600 a year of a small lever are wanted for robot fingers. It turns on the knuckle's 3 mm hardened pin, in a gap 9 mm wide, and guides a second pin, 2 mm and ground 0.01 mm oversize, 10 mm away, through which a servo pushes a link. Sideways from the middle of the gap, the servo's ball, 3.4 mm wide, is centred 1.25 mm to one side and the link, 2 mm thick, 1.5 mm to the other. The servo pushes with up to 410 N, and the knuckle pin then takes about 360 N from the lever. As the lever swings, the servo's rod comes up beneath it, to 19° from the arm. There, with the finger spread, it also slants up to 4° toward the ball's side of the gap. The rod is 3 mm thick, but its last 12 mm before the second pin's centre are a flat neck, 2.2 mm high and 1.8 mm wide. A 1 mm sensor lead runs close behind the knuckle pin, 1.8 mm to one side of the gap's middle on one finger and to the other side on the next. Movement is slow, greased and indoors.

Ball and link sit side by side on one pin, so the lever needs a cheek on each side of them. The slot is 5.6 mm wide: 3.4 and 2 mm plus running play. The whole is 8.8 mm wide, 0.1 mm a side less than the gap.

The servo and the link act 2.75 mm apart, which twists the cheeks against each other. A web, 3.2 mm long along the arm, ties them into one piece. It fills only the upper part of the arm, so the rod's neck passes beneath it, with about 0.15 mm to spare at the web's straight edge at the end of the swing. The full 3 mm would not pass. But the slot's corners are rounded 1.6 mm, which lengthens the web beside the cheeks, and when the rod slants its neck has only 0.03 mm to spare there. The play beside the ball takes that up, and the neck rubs. The web's underside has to go up 0.2 mm, from z = -0.4 to -0.2, which leaves about 0.2 mm at the corner. At the hub the slot is open again, and the lead gets by.

Phosphor bronze runs directly on the hardened pin in a 3.04 mm reamed bore and saves two bushes. The cheeks, 1.85 and 1.35 mm, give 2.6 mm of bearing between their lead-ins, so 360 N makes 46 MPa on average. But the servo pushes nearer the thin cheek, which takes about 255 N on its 1.05 mm: 81 MPa. Hard phosphor bronze bears about 120 MPa standing still, but only about 40 in motion, so this bore will wear first. Its play has to be measured in an endurance run under load before the series is made. The 2 mm pin is pressed into holes reamed 2 H6 in both cheeks, with about 1.1 mm of metal round it. The piece is milled, reamed and tumbled.

The model, in CadQuery:

```python
"""Rocker."""

from math import sqrt
import cadquery as cq

PIN = 2
BIG_EYE = 3.04
PLAY, LEAD_IN = 0.1, 0.3  # on each side of the lever in its gap; chamfer at the mouths of its bores
LUG_IN = 4.5
ROCKER_R = 10
ROCKER_ENDS = (2.6, 2.1)
ROCKER_SLOT = (-2.55, 3.05)
ROCKER_WEB = (-5.1, -1.9, -0.4)


def slot(y0, y1, z0, z1):
    """A block as wide as the gap between the cheeks."""
    x0, x1 = ROCKER_SLOT
    return cq.Workplane("XY").box(x1 - x0, y1 - y0, z1 - z0, centered=False).translate((x0, y0, z0))


def lever(ra, rb, far):
    """Two circles and the tangents between them; the second lies at -far."""
    c = (ra - rb) / far
    s = sqrt(1 - c ** 2)
    return (
        cq.Workplane("YZ")
        .moveTo(-ra * c, ra * s)
        .lineTo(-far - rb * c, rb * s)
        .threePointArc((-far - rb, 0), (-far - rb * c, -rb * s))
        .lineTo(-ra * c, -ra * s)
        .threePointArc((ra, 0), (-ra * c, ra * s))
        .close()
    )


def make_rocker():
    """Two cheeks and a web in one piece, which runs on the knuckle pin. Its arm lies along -y; the curl servo's rod passes under the web, the fingertip's lead behind it."""
    half, (hub, end), (web_start, web_end, web_z) = LUG_IN - PLAY, ROCKER_ENDS, ROCKER_WEB

    def is_mouth(e):
        x, r = e.Center().x, e.radius()
        big_eye = abs(r - BIG_EYE / 2) < 0.001 and abs(abs(x) - half) < 0.001
        pin = abs(r - PIN / 2) < 0.001 and abs(x + half) < 0.001
        return big_eye or pin

    return (
        lever(hub, end, ROCKER_R)
        .extrude(half, both=True)
        .cut(slot(-20, web_start, -5, 5).edges("|Z").fillet(1.6))
        .cut(slot(web_end, 10, -5, 5).edges("|Z").fillet(1.6))
        .cut(slot(-20, 10, web_z - 5, web_z))
        .cut(cq.Workplane("YZ").circle(BIG_EYE / 2).extrude(half, both=True))
        .cut(cq.Workplane("YZ").center(-ROCKER_R, 0).circle(PIN / 2).extrude(half, both=True))
        .edges("%CIRCLE")
        .filter(is_mouth)
        .chamfer(LEAD_IN)
    )


result = make_rocker()
```
